A folding toy quadcopter needs the upper half of its body, which also holds the arm hinges from above. Datum: floor, midway between the rotors; nose −y, z up, mm.
- Lower shell: seam z 25.7 (head 34.5), 65.2 wide at shoulders, 45.4 at waist, y −65 to 63; screws ∅1.4 at (±25.5,37.9).
- Hinge posts: (±23.9,−33.4), top z 38.7; (±41.3,47), top z 25.7; bores ∅4.3, 6.2 deep; screws ∅1.7 from below.
- Front arms: top z 38.6, beam 11.2 wide; they fold back and must stop 79.6° from the x axis.
- Top panel: seat falls from z 42.3 at y −24 to 33 at y 47; screws (±16,−6), (0,36).
- Button stem ∅2.2 at y −12; light guide from y −2.4 to 16.
- Camera pins ∅3 at y −59, z 30.3; lens barrel ∅7.4 to y −67; the camera tilts from 10° up to 45° down, where the rib on its drum must meet the nose wall; headlights x ±25.5, z 35.6.
- Flight board: 38 × 42, centred, top z 30. Light board: 58.6 × 6 × 0.8, upright, y −50.35 to −49.55, mid-height z 35.6; its top edge needs holding.
- One-pull moulds; 100,000 a year.

The hinge posts need support at their tops, so four 4.2 mm pins reach 6.2 mm down into them, each with a pilot for the screw that ties the shells together. Over each front knuckle a cross of 1.4 mm ribs ends 0.1 mm above the arm, so lift can't raise it. A 1.4 mm wall just ahead of the waist stops the folded front arm.

I mould the shell in ABS, 1.2 mm thick over most of its area. One pull along z is enough because the headlight windows are split at the seam, and the camera's pins are held by plain fingers that end 0.1 mm above them.

The panel lies in a sunk bed. A window through the deck lets the light guide down to the board. A tongue left standing in that window carries a sleeve with a 2.7 mm bore, which guides the button's stem and keeps the button from dropping inside. An arch in the nose clears the lens barrel. The tail ends in two fins.

The model, in CadQuery:

```python
"""Upper shell."""

from math import cos, radians, sin, tan
import cadquery as cq

SIDES = (1, -1)
WALL, THIN, STOUT = 1.2, 1.0, 1.4  # stout: the front arms' stop walls, and the ribs over their knuckles
DRAFT, RIB_DRAFT = 1.0, 0.6
PLAY = 0.1
SMALL = dict(d=1.4, pilot=1.1, clear=1.6, head=2.7, high=1.16, recess=3.0, boss=3.1)
LARGE = dict(d=1.7, pilot=1.35, clear=1.9, head=3.2, high=1.41, recess=3.6, boss=3.6)
FRONT_PIVOT = (23.9, -33.4)
FRONT_SWEEP = -32
FRONT_Z = 28
REAR_PIVOT = (41.3, 47)
REAR_SWEEP = 30
REAR_Z = 15
BEAM_W, BEAM_H = 11.2, 10.6
RING_T = 1.4
SEAM = 25.7
NOSE_SEAM = 34.5
OVER = 52
NOSE, TAIL, WAIST, WAIST_FROM = -65, 63, 22.7, -9
HEAD_PLAN = [(17.3, NOSE), (20.8, -58.3), (32, -49.6), (32.6, -12.6), (WAIST - 0.4, WAIST_FROM)]
STOP_WALL = (19.3, -27)  # front end of the wall against which a front arm folds
STOP_END = (22, -12.1)
EAVE = FRONT_Z + BEAM_H + PLAY
HEAD_ROOF = [(-67, 17.2, 44.9, 38.0), (-48, 17.3, 46.6, 39.1), (-28, 17.5, 47.7, 39.2), (-7, 17.6, 47.9, 39.2)]
PANEL_PLAN = [(17.4, -24.2), (21.1, -9.8), (19.1, 44.5), (13.8, 49.5)]
PANEL_MID = 40  # the height at which the plan holds
PANEL_SEAT = [(-24, 42.3), (47, 33)]  # y, z of the deck under the panel
PANEL_SCREWS = [(16, -6), (-16, -6), (0, 36)]
SPINE = [(WAIST_FROM - 0.6, WAIST, 22.0, 41.5, 15, 46, 1), (44.5, WAIST, 19.5, 34.2, 14, 38.3, 1),
         (57, WAIST, 15.2, 33.6, 12.8, 36.5, 1.25), (TAIL + 0.5, 17.1, 13.6, 33, 12.1, 35.6, 1.3)]
SPINE_LEDGE = (2.2, 3.8)  # heights over the seam between which the side steps in
TAB_X, TAB_W, TAB_END = 9.8, 3.5, 68
LUG_W = 22
LUG_T = 1.2
LUG_SCREW = 18.2
LUG_FLOOR, LUG_SEAT = REAR_Z - RING_T, SEAM - 0.3
POST_PIN = 4.2
POST_GRIP = 6.2
LAMP_X = 25.5
LAMP_Z = 35.6
BEZEL_W = 8.2
BEZEL_H = 8.4
BEZEL_BACK = -50.4
CAMERA_Y = -59
CAMERA_Z = 30.3
DRUM_W = 16
PIN_D = 3
CAMERA_BAY = DRUM_W / 2 + 0.2
ARCH_W, ARCH_H = 10.8, 3.5
BUTTON_Y = -12
BUTTON_TOP = 48.75
BUTTON_T, GUIDE_D, GUIDE_BORE = 1.3, 4.7, 2.7  # its crown, and the sleeve round its stem
BOARD, BOARD_Z = (38, 42, 1.0), 29
BOARD_TOP = BOARD_Z + BOARD[2]
LIGHT_BOARD = (58.6, 6, 0.8)
LIGHT_SLOT_X = 14
LIGHT_Y = BEZEL_BACK + 0.05


def polar(r, angle, about=(0, 0)):
    return about[0] + r * cos(radians(angle)), about[1] + r * sin(radians(angle))


def level(line, at):
    """The height of a straight line, given by two points, at a place along it."""
    (a, u), (b, v) = line
    return u + (v - u) * (at - a) / (b - a)


def lean(high, draft=RIB_DRAFT):
    return high * tan(radians(draft))


def rect(x0, x1, y0, y1):
    return [(x0, y0), (x1, y0), (x1, y1), (x0, y1)]


def around(x, y, wide, long):
    return rect(x - wide / 2, x + wide / 2, y - long / 2, y + long / 2)


def flip(points, side):
    return [(side * x, y) for x, y in points]


def both(half):
    return [*half, *flip(half, -1)[::-1]]


def inset(points, by):
    """The polygon with every edge moved inward."""
    pairs = list(zip(points, points[1:] + points[:1]))
    turn = 1 if sum(a[0] * b[1] - b[0] * a[1] for a, b in pairs) > 0 else -1
    normals = [cq.Vector(a[1] - b[1], b[0] - a[0], 0).normalized() * turn for a, b in pairs]
    moves = [(m + n) * (by / (1 + m.dot(n))) for m, n in zip(normals[-1:] + normals, normals)]
    return [(x + m.x, y + m.y) for (x, y), m in zip(points, moves)]


def loft(sections, ruled=True):
    """A solid through polygons, each given by its points in space."""
    wires = [cq.Wire.makePolygon([cq.Vector(*p) for p in points], close=True) for points in sections]
    return cq.Workplane(obj=cq.Solid.makeLoft(wires, ruled))


def block(points, z0, z1, draft=RIB_DRAFT, at=None):
    """A polygon extruded from z0 to z1 and narrowing that way. It has its true size at z0, or at the height given."""
    slope = tan(radians(draft)) * (1 if z1 > z0 else -1)
    return loft([[(x, y, z) for x, y in inset(points, slope * (z - (z0 if at is None else at)))] for z in (z0, z1)])


def peg(at, d, z0, z1, draft=RIB_DRAFT):
    """A round boss or core pin from z0 to z1, narrowing that way."""
    base, way, high = cq.Vector(*at, z0), cq.Vector(0, 0, 1 if z1 > z0 else -1), abs(z1 - z0)
    if not draft:
        return cq.Workplane(obj=cq.Solid.makeCylinder(d / 2, high, base, way))
    return cq.Workplane(obj=cq.Solid.makeCone(d / 2, d / 2 - lean(high, draft), high, base, way))


def across(profile, half):
    """A side profile (y, z) extruded to both sides."""
    return cq.Workplane("YZ", origin=(-half, 0, 0)).polyline(profile).close().extrude(2 * half)


def turned(profile, at=(0, 0)):
    """A profile (r, z) revolved about an upright axis."""
    return cq.Workplane("XZ", origin=(*at, 0)).polyline(profile).close().revolve(360, (0, 0, 0), (0, 1, 0))


def pilot(at, screw, z0, z1):
    """The blind hole for a thread-forming screw, with its lead-in."""
    r, way, taper = screw["pilot"] / 2, 1 if z1 > z0 else -1, lean(abs(z1 - z0) / 2)
    return turned([(0, z0), (r + 0.2, z0), (r + taper, z0 + 0.3 * way), (r - taper, z1), (0, z1)], at)


def recess(at, screw, face, seat, through):
    """Room for a screw's head from the face to the seat, and its clearance hole."""
    big, small = screw["recess"] / 2, screw["clear"] / 2
    mouth = big + lean(abs(seat - face))
    return turned([(0, face), (mouth, face), (big, seat), (small, seat), (small, through), (0, through)], at)


def roof(rows, half, sunk=0.0):
    """The smooth faceted top: flat between two creases, and sloping from there to the sides."""
    halves = [(y, [(half, 15), (half, low - 1.12 * sunk), (x - 0.23 * sunk, top - sunk)]) for y, x, top, low in rows]
    return loft([[(x, y, z) for x, z in both(points)] for y, points in halves], ruled=False)


def hinge_place(pivot, heading, side, z=0):
    """A hinge's frame: x along the open arm."""
    x, y = polar(1, heading)
    return cq.Plane(origin=(side * pivot[0], pivot[1], z), xDir=(side * x, y, 0), normal=(0, 0, 1))


def behind_front_arms():
    """The plan of all that lies behind the front faces of the open front arms."""
    start = polar(BEAM_W / 2 + 0.03, FRONT_SWEEP - 90, FRONT_PIVOT)
    end = polar(40, FRONT_SWEEP, start)
    return both([start, end, (end[0], WAIST_FROM + 2)])


def lug(side, less, z0, z1, draft=DRAFT):
    """A rear lug's outline, so much smaller, from z0 to z1; it reaches into the body's wall."""
    reach, wide = 36, LUG_W - 2 * less
    return (
        cq.Workplane(hinge_place(REAR_PIVOT, REAR_SWEEP, side, z0))
        .center(-reach / 2, 0)
        .slot2D(reach + wide, wide)
        .extrude(z1 - z0, taper=draft)
        .intersect(block(flip(rect(WAIST - 3, 70, 0, 80), side), 0, 40, 0))
    )


def bezel_window(side, z0, z1):
    return block(rect(side * LAMP_X - BEZEL_W / 2 - 0.05, side * LAMP_X + BEZEL_W / 2 + 0.05, NOSE, LIGHT_Y + LIGHT_BOARD[2] + 0.1), z0, z1, 0.5, at=z1)


def hinges():
    """Frame, and level of the lower shell's face under the arm's 1.4 mm washer, of each hinge."""
    return ([(hinge_place(FRONT_PIVOT, FRONT_SWEEP, side), FRONT_Z - RING_T) for side in SIDES]
            + [(hinge_place(REAR_PIVOT, REAR_SWEEP, side), LUG_FLOOR) for side in SIDES])


def post_top(track):
    return track + RING_T + BEAM_H + PLAY


def lug_screw(side):
    return flip([polar(-LUG_SCREW, REAR_SWEEP, REAR_PIVOT)], side)[0]


def head_hood(less):
    """The head of the upper shell, outside or so much inside."""
    return block(inset(both(HEAD_PLAN), less), NOSE_SEAM, OVER, DRAFT).intersect(roof(HEAD_ROOF, 34, less))


def spine(less):
    """Back and tail of the upper shell, outside or so much inside."""
    rows, sections = [(SPINE[0][0] - 3, *SPINE[0][1:])] * bool(less) + SPINE, []
    for y, x, knee_x, knee_z, top_x, top_z, more in rows:
        low, high = (SEAM + z - 0.75 * less for z in SPINE_LEDGE)
        wall = less * more
        half = [(x - wall, SEAM), (x - 0.1 - wall, low), (knee_x + 0.35 - wall, high), (knee_x - wall, knee_z - 0.4 * less), (top_x - 0.45 * wall, top_z - less * 1.03)]
        sections.append([(x, y, z) for x, z in both(half)])
    return loft(sections).intersect(block(rect(-40, 40, -40, TAIL - less), SEAM, OVER, 2))


def fin(side):
    """One of the two fins of the tail."""
    top = SPINE[-1][5]
    plan = flip(rect(TAB_X - TAB_W / 2, TAB_X + TAB_W / 2, TAIL - 4, TAB_END), side)
    profile = [(TAIL - 5, 20), (TAB_END + 1, 20), (TAB_END + 1, top - 1), (TAIL - 5, top + 0.9)]
    return block(plan, SEAM, top + 2).intersect(across(profile, 20))


def over_deck(lift):
    return across([(y, level(PANEL_SEAT, y) + lift) for y in (-40, 70)] + [(70, 60), (-40, 60)], 50)


def panel_bed(more):
    """The room that the top panel takes out of the upper shell, or so much more."""
    a, b, c, d = PANEL_PLAN
    plan = [a, (b[0] + 0.35, WAIST_FROM + 0.6), (30, WAIST_FROM + 0.6), (30, level([c, d], 30)), d]
    return block(inset(both(plan), -0.2 - more), OVER, SEAM, 0.5, at=PANEL_MID).intersect(over_deck(-more))


def panel_screw_z(at):
    return round(level(PANEL_SEAT, at[1]) + 0.4, 1)


def arch():
    r = ARCH_H / 2 + ARCH_W ** 2 / (8 * ARCH_H)
    return cq.Workplane("XZ", origin=(0, NOSE - 3, NOSE_SEAM + ARCH_H - r)).circle(r).extrude(-6)


shell = (
    head_hood(0)
    .cut(head_hood(WALL).cut(panel_bed(WALL)))
    .cut(block(behind_front_arms(), SEAM, EAVE, at=NOSE_SEAM))
    .union(spine(0))
)
for side in SIDES:
    shell = shell.union(lug(side, 0, SEAM, SEAM + LUG_T, 12)).union(fin(side))
shell = shell.cut(spine(WALL).cut(panel_bed(WALL)))

inner = roof(HEAD_ROOF, 34, WALL / 2)
for side in SIDES:
    # the wall against which the front arm folds
    face = [STOP_WALL, STOP_END, (STOP_END[0] - 0.2, WAIST_FROM - 0.2)]
    wall = block(flip([*face, *((x - STOUT, y) for x, y in face[::-1])], side), OVER, SEAM, 0.5, at=SEAM)
    shell = shell.union(wall.intersect(inner))
    shell = shell.cut(bezel_window(side, NOSE_SEAM, LAMP_Z + BEZEL_H / 2 + 0.05))
    # fingers over the camera's pins, and slotted ribs on the light board
    x = side * (CAMERA_BAY + 1.3)
    ribs = [block(around(x, CAMERA_Y, WALL, PIN_D - 0.2), OVER, CAMERA_Z + PIN_D / 2 + PLAY, 0.5, at=CAMERA_Z),
            block(around(x + side * 1.5, CAMERA_Y, 3, WALL), OVER, NOSE_SEAM + 0.5, 0.5, at=NOSE_SEAM),
            block(around(side * LIGHT_SLOT_X, LIGHT_Y + 0.4, WALL, 3.4), OVER, LAMP_Z + 1, 0.5, at=LAMP_Z)]
    # a cross of ribs keeps the front knuckle down
    x, y = side * FRONT_PIVOT[0], FRONT_PIVOT[1]
    ribs += [block(around(x, y, *size), OVER, EAVE, 0.5, at=EAVE) for size in ((10, STOUT), (STOUT, 10))]
    for rib in ribs:
        shell = shell.union(rib.intersect(inner))
    shell = (
        shell
        .cut(block(around(side * LIGHT_SLOT_X, LIGHT_Y + 0.4, 3, LIGHT_BOARD[2] + 0.1), LAMP_Z, LAMP_Z + LIGHT_BOARD[1] / 2 + 0.05, 0))
        .union(peg(lug_screw(side), SMALL["recess"] + 2 * THIN, SEAM, LUG_SEAT - THIN))
        .cut(recess(lug_screw(side), SMALL, SEAM + LUG_T, LUG_SEAT, LUG_SEAT - THIN))
    )

for place, track in hinges():
    at, top = (place.origin.x, place.origin.y), post_top(track)
    r, root, tip = POST_PIN / 2, OVER if track > SEAM else top, top - POST_GRIP
    pin = turned([(0, root), (r + lean(root - top), root), (r - lean(POST_GRIP), tip + 0.3), (r - 0.35, tip), (0, tip)], at)
    shell = shell.union(pin.intersect(inner) if track > SEAM else pin)
    shell = shell.cut(pilot(at, LARGE, top - POST_GRIP, top + (3 if track > SEAM else 0)))
shell = shell.cut(panel_bed(0)).cut(arch())

# the deck's window, and pads for the panel's screws
window = (
    cq.Workplane(origin=(0, 4.5, BOARD_TOP + 2))
    .box(25, 53, 12, centered=(True, True, False))
    .edges("|Z").fillet(3)
    .union(
        cq.Workplane(origin=(0, 15, BOARD_TOP + 2))
        .box(33, 32, 12, centered=(True, True, False))
        .edges("|Z").fillet(3)
    )
    .cut(
        cq.Workplane(origin=(0, BUTTON_Y - 6, BOARD_TOP + 2))
        .slot2D(12 + GUIDE_D + 0.8, GUIDE_D + 0.8, 90)
        .extrude(12)
    )
)
shell = shell.cut(window)

# a sleeve on the deck's tongue guides the button's stem, and keeps the button in the panel
deck = level(PANEL_SEAT, BUTTON_Y)
shell = shell.union(peg((0, BUTTON_Y), GUIDE_D, deck - 0.6, BUTTON_TOP - BUTTON_T - 0.6))
shell = shell.cut(peg((0, BUTTON_Y), GUIDE_BORE, deck - 2, OVER, 0))
for at in PANEL_SCREWS:
    top = panel_screw_z(at)
    shell = shell.union(peg(at, 4.6, top, top - 1.9, 0))
    shell = shell.cut(peg(at, LARGE["clear"], top, top - 1.9, 0))

result = shell
```
